- A sprayer drone stands on two legs a side. This piece joins the two legs of one side part-way up, so that they don't rack fore and aft.
- Legs: 28 mm tubes, parallel, 522 mm apart between axes. The piece meets both at a right angle, axis to axis.
- Along the legs, it lies 354 mm above the skid and 298 mm below the frame. Both hold the legs' angle.
- It is welded to the legs.
- Worst standing load: 100 kg on a 15° slope, which pushes each side along its skid with 127 N.
- 400 a year, outdoors, among farm chemicals.

Each leg takes 64 N. With the legs held at top and bottom, the joint moment is at most 64 N x (354 + 298) / 2 mm = 21 N m. A brace that didn't bend would take all of that; this one is much softer than the legs, which are 28 x 2.5 mm, and takes about a quarter.

A tube of 18 x 1.5 mm has a modulus of 296 mm³, so it sees 70 MPa at the very most. That matters because 6061-T6 keeps only about 110 MPa of yield beside a weld. It is enough for standing, but a hard landing while drifting could bend it.

The tube is sawn to 500 mm. Both ends are coped to the leg's 28 mm curve, so that the weld runs round a close joint without filling a gap. The tube is much narrower than the leg, so the cope is only 3 mm deep.

Welding both ends would shut hot air inside, so a 3 mm vent is drilled in the middle. It faces down, and also lets water out.

The model, in CadQuery:

```python
"""Side brace."""

import cadquery as cq

LEG_Y = 261
LEG_D = 28
GEAR_WALL = 1.5
SIDE_BRACE_D, SIDE_BRACE_END = 18, 250
SIDES = (1, -1)

brace = (
    cq.Workplane("XZ")
    .circle(SIDE_BRACE_D / 2)
    .circle(SIDE_BRACE_D / 2 - GEAR_WALL)
    .extrude(SIDE_BRACE_END, both=True)
)

legs = (
    cq.Workplane("XY")
    .pushPoints([(0, side * LEG_Y) for side in SIDES])
    .circle(LEG_D / 2)
    .extrude(LEG_D / 2, both=True)
)
vent = cq.Workplane("XY").circle(3 / 2).extrude(-SIDE_BRACE_D)  # vent for welding

result = brace.cut(legs).cut(vent)
```
